Four of these raise and lower a mower's cutting deck, so 4,000 are needed a year. Each turns rigidly with a hub that has a 25 mm spigot and a 34 mm shoulder. From the hub's axis, the deck's hanger pin lies 130 mm out and a tie-rod pin 100 mm out, 69 degrees apart; both pins are 15 mm sleeves clamped by M8 bolts. On the front hubs the crank must stand true to an actuator lever whose pin lies on the tie rod's line. If one corner of the deck jams, its crank may see 1,900 N at the hanger or 2,460 N at the tie rod. Wet clippings settle on everything.

All the forces lie close to one plane, so a flat plate does the job: 6 mm S235, laser-cut and welded to the hub. With no bends it serves left and right, front and rear.

Each arm tapers from a 23 mm radius round the hub to 13 mm round the pin, following the bending moment. Near the hub the hanger arm is about 41 mm wide; 1,900 N x 100 mm there gives 113 MPa. A 12 mm radius eases the inner corner between the arms.

The hub hole is 25.3 mm, a loose fit that the weld closes. The pin holes are drilled to 8.1 mm, tighter than a usual clearance hole, because they set the linkage's geometry. An 8 mm hole on the tie rod's line, 40 mm out, takes a rod that lines crank and lever up for welding.

The part in OpenSCAD (millimetres):

```openscad
// Bell crank.

$fn = 96;

HUB_SPIGOT = 25;
CRANK_T = 6;
CRANK_EYE_R = 13;
CRANK_BOSS_R = 23;
CRANK_HOLE = 8.1;
ARM = 130;
ARM_ANGLE = 16;
TIE_ARM = 100;
LEVER_ANGLE = 85;
CORNER_R = 12;

function polar(radius, angle) = radius * [cos(angle), sin(angle)];

// a rod through these holes clocks cranks and levers while they are welded
JIG_HOLE_AT = polar(40, LEVER_ANGLE);
JIG_HOLE_D = 8;

ends = [polar(ARM, ARM_ANGLE), polar(TIE_ARM, LEVER_ANGLE)];

// Two circles and the tangents between them.
module tapered(a, ra, b, rb) {
    hull() {
        translate(a) circle(r = ra);
        translate(b) circle(r = rb);
    }
}

module outline() {
    difference() {
        // round the inner corner between the arms
        offset(r = -CORNER_R) offset(delta = CORNER_R)
            for (end = ends)
                tapered([0, 0], CRANK_BOSS_R, end, CRANK_EYE_R);

        circle(d = HUB_SPIGOT + 0.3);
        for (end = ends)
            translate(end) circle(d = CRANK_HOLE);
        translate(JIG_HOLE_AT) circle(d = JIG_HOLE_D);
    }
}

linear_extrude(height = CRANK_T) outline();
```
